- Output shaft and last wheel of a servo. Datum: axis, wheel underside, z up; zero angle at mid travel.
- Pinion: 10 teeth, module 0.5, 20°, shift +0.45, 10.5 mm away at 180°, z = 0.05 to 4.3.
- Ball bearings: bore 4, z = -7.5 to -3.5; bore 6, z = 6.8 to 10.3. O-ring on 6 mm up to z = 11.6.
- Horn: 25-tooth spline, 5.9 mm, z = 12.3 to 16.5; M3 x 6 screw.
- Sensor shaft from below: 2.4 mm, flat 0.7 mm off the axis and facing 0° at mid travel, z = -7.8 to -4.8; no play.
- Stop lugs: from radius 6.7 outward, z = 4.3 to 6.9, faces at ±109°. The gear must stop at ±97°.
- Other wheels come within 3.35 mm of the axis above z = 4.3 and 2.7 mm below z = -2.15, both at 180°.
- 2.45 N m, with 123 N sideways at z = 15.
- 50,000 a year.

Teeth, spline, stop finger and a blind D socket have to be one piece. A hob would cut into the finger, which stands over the teeth, and a blind socket can't be broached through. At 50,000 a year metal injection moulding forms them all. The M3 thread is then tapped, the teeth case hardened and the gear nickel plated. The journals are ground last: they have only 5 µm of play in the bearings, and 5 µm of nickel would add 10 µm to their diameter.

The wheel has 32 teeth, 4 mm wide, with roots rounded to 0.3 mm, which a mould can give. They carry 2.45 N m / 8 mm = 306 N. Both faces are hollowed by 0.8 mm round the shaft.

The collar is 6.4 mm and the neck 5 mm, which pass the neighbouring wheels by 0.15 and 0.2 mm. The collar stops 0.15 mm short of the upper bearing, so the housing's screws don't load the balls.

At the spline's 5.3 mm root, less the 3 mm thread, the torque gives 93 MPa of shear. The finger spans ±12°, so it meets the lugs at ±97°. A small rib in the socket presses the sensor's flat home.

CAD program (FreeCAD, mm):

```python
"""Output gear."""

import math
import FreeCAD as App
import Part
from FreeCAD import Vector


class Gear:
    """An involute spur gear with a tooth on +x."""

    def __init__(self, module, teeth, shift, tip_d, pressure_angle=20, backlash=0.01, root_r=0.3):
        self.module = module
        self.teeth = teeth
        self.shift = shift
        self.tip_d = tip_d
        self.pressure_angle = pressure_angle
        self.backlash = backlash
        self.root_r = root_r

    @property
    def pitch_d(self):
        return self.module * self.teeth

    @property
    def root_d(self):
        return self.module * (self.teeth - 2.5 + 2 * self.shift)

    @property
    def base_d(self):
        return self.pitch_d * math.cos(math.radians(self.pressure_angle))

    def flank(self, d, tooth, side):
        """The point at diameter d on one side (1 or -1) of a tooth."""
        alpha, roll = math.radians(self.pressure_angle), math.acos(min(1, self.base_d / d))
        thick = self.module * (math.pi / 2 + 2 * self.shift * math.tan(alpha)) - self.backlash
        half = thick / self.pitch_d + math.tan(alpha) - alpha - math.tan(roll) + roll
        return polar(d / 2, 360 * tooth / self.teeth + side * math.degrees(half))


def polar(r, angle, z=0):
    return Vector(r * math.cos(math.radians(angle)), r * math.sin(math.radians(angle)), z)


OUTPUT_WHEEL = Gear(0.5, 32, -0.45, 16.5, backlash=0.015, root_r=0.3)  # moulded with round roots
BREAK = 0.15
OUTPUT_Z, OUTPUT_FACE = 29, 4
CORING_R, CORING_DEEP, CORING_FILLET = 5.3, 0.8, 0.5  # both faces of the wheel are hollowed round the shaft
UPPER_BEARING, LOWER_BEARING = (6, 13, 3.5), (4, 11, 4)  # 618/6 and 694ZZ: bore, outside, width
UPPER_BEARING_Z = 35.8
LOWER_BEARING_Z = 21.5
JOURNAL_PLAY = 0.005
COLLAR_D, NECK_D, SHAFT_FLOAT = 6.4, 5, 0.15  # the shoulders above and below the wheel; the float keeps the case screws' force off the balls
SPLINE_TEETH, SPLINE_D, SPLINE_ROOT_D, SPLINE_LAND = 25, 5.9, 5.3, 0.15  # 25T servo horn spline
SPLINE_Z, SPLINE_TOP, SPLINE_CHAMFER = 41.3, 45.5, 0.4
HORN_SCREW, HORN_CORE, HORN_SINK = 3, 2.5, 3.8  # M3 x 6 horn screw
HORN_THREAD, HORN_DRILLED = 6, 7.2
KEY_D, KEY_DEEP, KEY_FUNNEL_D = 2.45, 3, 3.1  # D socket for the sensor's shaft
KEY_RIB_R, KEY_CRUSH = 0.3, 0.02  # a rib in the socket presses flat on flat
FINGER_R, FINGER_HALF, FINGER_HIGH = (5.5, 8.2), 12, 2.5  # stop finger on the wheel: inner and outer radius, half angle, height
SENSOR_SHAFT_D = 2.4
SENSOR_FLAT = 0.7
ORIGIN, AXIS = Vector(0, 0, 0), Vector(0, 0, 1)


def drill_point(d):
    return d / 2 / math.tan(math.radians(59))


def turned(points, angle=360):
    """A profile of (radius, height) points, revolved about the shaft's axis."""
    corners = [Vector(r, 0, z) for r, z in points]
    return Part.Face(Part.makePolygon(corners + corners[:1])).revolve(ORIGIN, AXIS, angle)


def coring(bottom, floor, shaft_d):
    """What a hollow round the shaft takes out: a ring with a rounded floor."""
    base = Vector(0, 0, bottom)
    ring = Part.makeCylinder(CORING_R, CORING_DEEP, base).cut(Part.makeCylinder(shaft_d / 2, CORING_DEEP, base))
    return ring.makeFillet(CORING_FILLET, [e for e in ring.Edges if abs(e.CenterOfMass.z - floor) < 0.001])


def toothed(gear):
    """The outline of a gear."""
    start = max(gear.root_d, gear.base_d)
    steps = [start + (gear.tip_d - start) * f for f in (0, 0.15, 0.4, 0.7, 1)]
    root, radius = gear.root_d / 2, gear.root_r
    corner = gear.flank(gear.root_d, 0, 1)
    half = math.degrees(math.atan2(corner.y, corner.x))
    turn = math.degrees(math.asin(radius / (root + radius)))
    sides = []
    for side in (-1, 1):
        # round root, radial line and involute, from the root outwards
        centre = polar(root + radius, side * (half + turn))
        on_root = polar(root, side * (half + turn))
        on_flank = polar((root + radius) * math.cos(math.radians(turn)), side * half)
        middle = centre + (on_root + on_flank - centre * 2).normalize() * radius
        involute = Part.BSplineCurve()
        involute.interpolate([gear.flank(d, 0, side) for d in steps])
        sides.append([Part.Arc(on_root, middle, on_flank).toShape(),
                      Part.LineSegment(on_flank, gear.flank(start, 0, side)).toShape(),
                      involute.toShape()])
    tip_arc = Part.Arc(gear.flank(gear.tip_d, 0, -1), polar(gear.tip_d / 2, 0), gear.flank(gear.tip_d, 0, 1)).toShape()
    pitch = 360 / gear.teeth
    root_arc = Part.Arc(polar(root, half + turn), polar(root, pitch / 2), polar(root, pitch - half - turn)).toShape()
    tooth = sides[0] + [tip_arc] + sides[1][::-1] + [root_arc]
    edges = [edge.rotated(ORIGIN, AXIS, k * pitch) for k in range(gear.teeth) for edge in tooth]
    return Part.Face(Part.Wire(edges))


def spline_corners(z):
    """The horn spline's serration: straight flanks and a narrow land on each tooth."""
    pitch, land = 360 / SPLINE_TEETH, math.degrees(SPLINE_LAND / SPLINE_D)
    return [polar(d / 2, k * pitch + turn, z) for k in range(SPLINE_TEETH) for d, turn in ((SPLINE_D, -land), (SPLINE_D, land), (SPLINE_ROOT_D, pitch / 2))]


foot, neck = LOWER_BEARING_Z - OUTPUT_Z, LOWER_BEARING_Z + LOWER_BEARING[2] - OUTPUT_Z
collar, spline, top, tip = UPPER_BEARING_Z - SHAFT_FLOAT - OUTPUT_Z, SPLINE_Z - OUTPUT_Z, SPLINE_TOP - OUTPUT_Z, SPLINE_D / 2
lower, upper = [(bearing[0] - JOURNAL_PLAY) / 2 for bearing in (LOWER_BEARING, UPPER_BEARING)]

gear = toothed(OUTPUT_WHEEL).extrude(Vector(0, 0, OUTPUT_FACE))

# journal and neck below the wheel; collar, and the journal for bearing and shaft ring above it
shaft = turned([(0, foot), (lower - BREAK, foot), (lower, foot + 2 * BREAK), (lower, neck), (NECK_D / 2 - 0.04, neck), (NECK_D / 2, 0),
                (COLLAR_D / 2, 0), (COLLAR_D / 2, collar), (upper, collar), (upper, spline - 2 * BREAK), (tip, spline), (0, spline)])
gear = gear.fuse(shaft)
gear = gear.cut(coring(0, CORING_DEEP, NECK_D))
gear = gear.cut(coring(OUTPUT_FACE - CORING_DEEP, OUTPUT_FACE - CORING_DEEP, COLLAR_D))
gear = gear.removeSplitter()

corners = spline_corners(spline)
serration = Part.Face(Part.makePolygon(corners + corners[:1])).extrude(Vector(0, 0, top - spline))
gear = gear.fuse(serration)

# stop finger
finger = turned([(FINGER_R[0], OUTPUT_FACE), (FINGER_R[1], OUTPUT_FACE),
                 (FINGER_R[1], OUTPUT_FACE + FINGER_HIGH), (FINGER_R[0], OUTPUT_FACE + FINGER_HIGH)], 2 * FINGER_HALF)
finger.rotate(ORIGIN, AXIS, -FINGER_HALF)
gear = gear.fuse(finger)

# chamfer of the spline, and the countersunk M3 hole
gear = gear.cut(turned([(tip - SPLINE_CHAMFER, top), (tip + 0.1, top - SPLINE_CHAMFER - 0.1), (tip + 0.1, top)]))
core, end = HORN_CORE / 2, top - HORN_DRILLED
screw = HORN_SCREW / 2
gear = gear.cut(turned([(0, top), (HORN_SINK / 2, top), (screw, top - HORN_SINK / 2 + screw),
                        (screw, top - HORN_THREAD), (core, top - HORN_THREAD), (core, end), (0, end - drill_point(2 * core))]))

# D socket for the sensor's shaft, with its crush rib and funnel
socket = Part.makeCylinder(KEY_D / 2, KEY_DEEP, Vector(0, 0, foot))
socket = socket.cut(Part.makeBox(KEY_D, KEY_D, KEY_DEEP, Vector(SENSOR_FLAT, -KEY_D / 2, foot)))
rib_at = Vector(KEY_CRUSH - SENSOR_SHAFT_D / 2 - KEY_RIB_R, 0, foot)
rib = Part.makeCylinder(KEY_RIB_R, KEY_DEEP, rib_at)
rib.rotate(rib_at, AXIS, 180)  # the seam lies outside the socket
gear = gear.cut(socket.cut(rib))
gear = gear.cut(Part.makeCone(KEY_FUNNEL_D / 2, 0, KEY_FUNNEL_D / 2, Vector(0, 0, foot)))

result = gear
Part.show(result)
```
